Under the floor of a cassette washer's bowl, a box takes in dirty water and drying air together. The water leaves downward, the air upward into an exhaust stack. This part is the box's bottom and long sides; flat plates close its ends.

- Datum: the stack's axis and the underside of the 316L floor. "Inward" is toward the bowl's middle.
- The floor has a slot 152 mm wide, from 108 to 193 mm inward, and a round stack opening of 147 mm on the axis. The box must enclose both.
- A drain pipe of 34 mm bore and 42 mm outside diameter joins the bottom on the stack's axis, upright.
- Flow: 22 l/min of water up to 60 °C, and 400 m³/h of air. Keep the air under 10 m/s.
- Frame tubes leave 172 mm of width. The drain valve's nut begins 125 mm down.
- No rust, and no pockets that hold dirt. 30 a year.

The box needs smooth wet faces and few seams, so bottom and sides are one strip of 2 mm 316L, laser-cut and folded four times. It is open at the top, where its edges are welded to the floor.

Inside it is 160 mm wide, 4 mm more than the slot on each side. It is 275 mm long, from 195 mm inward to 80 mm outward, and so takes in the slot and the stack's opening. Outside it measures 164 mm, which passes between the frame tubes.

The sides drop straight for about 70 mm, then slope in at 30 degrees to a flat bottom some 60 mm wide, so water gathers in the middle. The flat gives the drain pipe a level seat. Its 34 mm hole is right under the middle of the stack. Water that runs down the stack's wall drips off round the hole, and has some 60 mm left to run.

The depth, 99 mm inside, is for the air: the section is about 0.0144 m², and 400 / 3600 / 0.0144 = 7.7 m/s. The bottom stays 24 mm above the drain valve's nut.

The model, in CadQuery:

```python
"""Outflow trough."""

import math

import cadquery as cq

STACK_R = 555
TROUGH_PATH, TROUGH_T, TROUGH_R = [(-81, 0), (-81, -70), (-30, -100), (30, -100), (81, -70), (81, 0)], 2, (360, 635)
DRAIN_BORE = 34


def trough(offset):
    """Solid trough whose skin lies offset outside the middle line of the sheet."""
    (foot, floor), (wall, knee) = TROUGH_PATH[3:5]
    slope = math.atan2(knee - floor, wall - foot)
    y_wall = wall + offset
    z_knee = knee - offset * math.tan((math.pi / 2 - slope) / 2)
    y_foot = foot + offset * math.tan(slope / 2)
    z_floor = floor - offset
    return (
        cq.Workplane("YZ")
        .workplane(offset=TROUGH_R[0] - STACK_R)
        .polyline([
            (-y_wall, 0), (-y_wall, z_knee), (-y_foot, z_floor),
            (y_foot, z_floor), (y_wall, z_knee), (y_wall, 0),
        ])
        .close()
        .extrude(TROUGH_R[1] - TROUGH_R[0])
        .edges("|X and (not >Z)")
        .fillet(1.5 * TROUGH_T + offset)  # the inside radius is the sheet thickness
    )


drain = cq.Workplane("XY", origin=(0, 0, -110)).circle(DRAIN_BORE / 2).extrude(20)

result = trough(TROUGH_T / 2).cut(trough(-TROUGH_T / 2)).cut(drain)
```
